- Keeps the inner rings of two ball bearings apart in the shoulder of a small robot arm, so that a locknut can preload the pair.
- Bearings: 12 x 24 x 6, with 0.07 mm of axial play as a pair; 0.01 mm of preload is wanted beyond that. Inner rings are 15.8 mm across at their faces.
- Housing: the outer rings rest against both ends of a rib 21.00 mm long, with a bore of 21 mm.
- Shaft: 12 mm, ground. Spacer and inner rings turn with it through 180°, while the rib stands still.
- Most of the locknut's clamping force passes through the spacer. The arm tilts the shaft with up to 1.6 Nm, and no play may appear.
- Clean air, bearing grease, 20 to 25 °C.
- Yearly need: 60.

Length is the size that matters here, because it alone sets the preload.

- **20.92 mm long.** The rib holds the outer rings 21.00 mm apart. The spacer is shorter by the pair's play and the wanted preload: 0.07 + 0.01 = 0.08 mm. When the locknut closes the inner rings onto it, the play is gone. A spacer as long as the rib would leave all 0.07 mm.
- **Turned from stainless 303, ends ground.** Turning gives the ring; grinding reaches hundredths of a millimetre in length. The steel needs no coating, which would add to that length.
- **Bore 12.1 mm.** It slides over the ground shaft with 0.05 mm all round, and leaves the centring to the bearings.
- **Outside 15 mm.** The ends press on the inner rings only, which are 15.8 mm across, and 3 mm remains to the still rib. The wall of 1.45 mm carries the clamping force straight from ring to ring.

The model, in CadQuery:

```python
"""Shoulder spacer."""

import cadquery as cq

SHOULDER_BEARING = (12, 24, 6)
PRELOAD = 0.08  # a spacer between inner rings is ground shorter than the rib between the outer ones: by its pair's axial play, and 0.01 more
SHOULDER_L = 33
SHAFT_NECK_D = 15

bore = SHOULDER_BEARING[0]
outside = SHAFT_NECK_D
length = SHOULDER_L - 2 * SHOULDER_BEARING[2] - PRELOAD

result = (
    cq.Workplane("XY")
    .circle(outside / 2)
    .circle((bore + 0.1) / 2)
    .extrude(length)
)
```
